We need the turning blade for curved nail scissors, 200,000 a year. Datum: pivot centre, on the plane where the blades meet; ours lies above it.

The lower blade's face is flat at the pivot, then sweeps up at 100 mm radius from 4 mm ahead. From above, its straight edge passes 4.1 mm from the pivot, closes at 7° to the centre line and ends 0.2 mm short of it, 32 mm ahead. Ours must mirror that line. The axle is a 2.9 mm rivet with a 4 mm head.

A plastic handle is moulded round the rear from 18 mm back. Its sleeve spans 1.2 mm below to 2.8 mm above the datum, and at its mouth from 0.9 mm outside the edge line to 5.4 mm inside.

The handle takes 80 N, 52 mm back, and a 150 N pull. It gets dishwashed. We can't grind small bores.

An edge that meets hot water points to 420 stainless, hardened to 55 HRC. The blank is stamped and curved soft, then hardened and ground to 1.6 mm, which leaves 1.2 mm of plastic on each face in the sleeve. The shank is 4.4 mm wide: at its neck 80 N gives 80 x 39/4.5 = about 700 MPa, half of yield.

The hole is reamed to 3.0 mm before hardening; 0.1 mm of play avoids grinding it. Ahead of the pivot the outer face tapers, from 1.0 mm thick at 10 mm out to 0.6 mm at the point, for reach into nail corners.

Curved faces nest only when closed, so the mating face falls away 1° behind the edge. The 65° bevel runs on along the shank, standing off 0.25 mm to leave a blunt land. A half-round notch 1.3 mm deep, 27 mm back, lets the plastic lock on.

The part in FreeCAD (millimetres):

```python
"""Upper blade."""

import FreeCAD as App
import Part
from FreeCAD import Vector
from math import asin, cos, degrees, radians, sin, tan

LENGTH, WIDTH = 100, 53
BLADE_T = 1.6  # ground on both faces from 1.8 strip
TIP_X, TIP_W = -32, 0.7
EDGE_SLANT, EDGE_OFFSET = 7, 4.1  # the edges cross by 0.4 at the tips, and run on as the outer sides of the shanks
EDGE_ANGLE = 65
EDGE_STOCK, STOCK_X = 0.4, (-3.5, -5.5)  # for the bevel to take off the whole sheared face; where it starts and is full
RUN_OFF = 0.25  # the bevel stands off the shank and leaves it a blunt land
POINT_END, BACK_MID, HEEL = (-29.5, -1.3), (-14, -2.8), (3.2, -4.2)  # along the back
POINT_R, HEEL_R = 5, 4
SHANK_START, SHANK_W = 12.4, 4.4
CURVE_X, CURVE_R = -4, 100  # both tips sweep up from here
RELIEF = 1  # degrees that each mating face falls away behind its edge, so that only the edges touch
RELIEF_OUT = (2, 0.1)  # length and height of its run-out before the pivot
TAPER_X, RUN_OUT, RUN_OUT_SLANT = -6.5, 3.5, 8  # the ramp at the root of the ground taper
ROOT_T, TIP_T = 1, 0.6  # at the ends of the taper
TANG_END, TANG_END_W, TANG_TAPER = 35, 3, 6
NOTCH_AT, NOTCH_R, NOTCH_DEPTH = 27, 1.5, 1.3  # locks the handle on
CORNER_R = 1
PIVOT_HOLE, SINK_D = 3, 3.4  # the upper blade turns on the rivet; both holes are countersunk outside
FINGER_L, FINGER_W, LOOP_W = 25, 18.5, 24
OVAL = FINGER_L / FINGER_W
LOOP_L = LOOP_W * OVAL
LOOP_X, LOOP_Y = TIP_X + LENGTH - LOOP_L / 2, (WIDTH - LOOP_W) / 2
SWEEP = degrees(asin((CURVE_X - TIP_X) / CURVE_R))
BEVEL_R = CURVE_R / cos(radians(EDGE_SLANT)) ** 2  # the curve, seen square to the edge
FACE_WAY = Vector(0, cos(radians(RELIEF)), -sin(radians(RELIEF)))  # the lay of both mating faces, across the blade
TAPER_WAY = Vector(sin(radians(RUN_OUT_SLANT)), cos(radians(RUN_OUT_SLANT)), 0)  # the lay of the taper


def on_shank(along, inward=0):
    """A point along the edge line from the pivot, and in from it."""
    slant, out = radians(EDGE_SLANT), EDGE_OFFSET - inward
    return along * cos(slant) - out * sin(slant), along * sin(slant) + out * cos(slant)


def on_edge(x, out=0):
    start_x, start_y = on_shank(0)
    return x, start_y + (x - start_x) * tan(radians(EDGE_SLANT)) + out


def on_curve(share, above=0):
    """(x, z) at a share of the way along the curve, and above the mating face."""
    turn = radians(SWEEP * share)
    return CURVE_X - (CURVE_R - above) * sin(turn), CURVE_R - (CURVE_R - above) * cos(turn)


def taper_points():
    """(x, z) of the ramp's start clear of the steel, then of the taper's root, middle and end past the tip."""
    start, root = [(x - CURVE_X) / (TIP_X - CURVE_X) for x in (TAPER_X, TAPER_X - RUN_OUT)]
    taper = [on_curve(root + (1 - root) * k, ROOT_T + (TIP_T - ROOT_T) * k) for k in (0, 0.5, 1.1)]
    x, z = on_curve(start, BLADE_T)
    return [(2 * x - taper[0][0], 2 * z - taper[0][1]), *taper]


def face_points():
    """The same for the relieved mating face, which leaves the cutting edge on the curve."""
    face = [(x, z + on_edge(x)[1] * tan(radians(RELIEF))) for x, z in map(on_curve, (0, 0.5, 1.1))]
    return [(CURVE_X + RELIEF_OUT[0], -RELIEF_OUT[1]), *face]


def side_face(arc, corners):
    """A face in the XZ plane, bounded by an arc through three (x, z) points and by lines from its end to its start."""
    first, middle, last = [Vector(x, 0, z) for x, z in arc]
    lines = Part.makePolygon([last, *[Vector(x, 0, z) for x, z in corners], first])
    return Part.Face(Part.Wire([Part.Arc(first, middle, last).toShape(), *lines.Edges]))


def ground_off(points, way, clear):
    """The steel to grind off beyond a curved face, which lies along the given way across the blade."""
    start, root, middle, end = points
    face = side_face(
        (root, middle, end),
        [(end[0], end[1] + clear), (start[0], start[1] + clear), start],
    )
    halves = [face.extrude(way * reach) for reach in (LOOP_Y, -LOOP_Y)]
    return halves[0].fuse(halves[1])


def upright(block, corner):
    """The upright edge of the block at a corner of its outline."""
    return min(block.Edges, key=lambda edge: edge.CenterOfMass.distanceToPoint(Vector(*corner, 0)))


def blade_outline():
    """The outline of the blade, as a tall block."""
    neck = on_shank(SHANK_START, SHANK_W)
    edge = [on_edge(STOCK_X[0]), *[on_edge(x, EDGE_STOCK) for x in (STOCK_X[1], TIP_X)]]
    tang = [on_shank(TANG_END, SHANK_W), on_shank(TANG_END, SHANK_W - TANG_END_W), on_shank(TANG_END - TANG_TAPER)]
    notch = on_shank(NOTCH_AT, SHANK_W + NOTCH_R - NOTCH_DEPTH)
    notch_half = (NOTCH_R**2 - (NOTCH_R - NOTCH_DEPTH) ** 2) ** 0.5
    notch_ends = [on_shank(NOTCH_AT + along, SHANK_W) for along in (-notch_half, notch_half)]

    corners = [HEEL, neck, *tang, *edge, on_edge(TIP_X, -TIP_W)]
    points = [Vector(*corner, -LOOP_Y) for corner in corners]
    heel, tip = points[0], points[-1]
    point_end, back_mid = Vector(*POINT_END, -LOOP_Y), Vector(*BACK_MID, -LOOP_Y)
    chord = point_end - tip
    bulge = POINT_R - (POINT_R**2 - (chord.Length / 2) ** 2) ** 0.5
    point_mid = (tip + point_end) * 0.5 + Vector(chord.y, -chord.x, 0).normalize() * bulge
    outline = Part.Wire(
        [
            *Part.makePolygon(points).Edges,
            Part.Arc(tip, point_mid, point_end).toShape(),
            Part.Arc(point_end, back_mid, heel).toShape(),
        ]
    )
    block = Part.Face(outline).extrude(Vector(0, 0, 2 * LOOP_Y))
    block = block.cut(Part.makeCylinder(NOTCH_R, 2 * LOOP_Y, Vector(*notch, -LOOP_Y)))

    block = block.makeFillet(CORNER_R, [upright(block, corner) for corner in (*notch_ends, neck, *tang[:2])])
    return block.makeFillet(HEEL_R, [upright(block, HEEL)])


# Curved strip, cut to the outline
strip_face = side_face(
    (on_curve(0, BLADE_T), on_curve(0.5, BLADE_T), on_curve(1.05, BLADE_T)),
    [on_curve(1.05, -BLADE_T), on_curve(0, -BLADE_T), on_curve(0), (LOOP_X, 0), (LOOP_X, BLADE_T)],
)
strip = strip_face.translated(Vector(0, -LOOP_Y, 0)).extrude(Vector(0, 2 * LOOP_Y, 0))
part = strip.common(blade_outline())

# Taper of the outer face, and relief of the mating face
part = part.cut(ground_off(taper_points(), TAPER_WAY, 4 * BLADE_T))
part = part.cut(ground_off(face_points(), FACE_WAY, -4 * BLADE_T))

# Bevel: keen round the curve, then running off to a blunt land along the shank
lean = BLADE_T / tan(radians(EDGE_ANGLE))
slant = radians(EDGE_SLANT)
# Square to the cutting edge where the curve starts, facing the handle
root = Vector(*on_edge(CURVE_X), 0)
outward = Vector(-sin(slant), cos(slant), 0)
handle_way = Vector(cos(slant), sin(slant), 0)
run_off = outward * RUN_OFF
wedge = [
    root + outward * out + Vector(0, 0, z)
    for out, z in ((lean, -BLADE_T), (lean, 2 * BLADE_T), (-2 * lean, 2 * BLADE_T))
]
wedge_face = Part.Face(Part.makePolygon([*wedge, wedge[0]]))
run_way = (handle_way * RUN_OUT + run_off).normalize()
part = part.cut(wedge_face.revolve(root + Vector(0, 0, BEVEL_R), outward, 2 * SWEEP))
part = part.cut(wedge_face.extrude(run_way * (2 * RUN_OUT)))
part = part.cut(wedge_face.translated(run_off).extrude(handle_way * LOOP_X))

part = part.cut(Part.makeCylinder(PIVOT_HOLE / 2, 3 * BLADE_T, Vector(0, 0, -BLADE_T)))
part = part.cut(Part.makeCone(SINK_D / 2, 0, SINK_D / 2, Vector(0, 0, BLADE_T), Vector(0, 0, -1)))

result = part.removeSplitter()
Part.show(result)
```
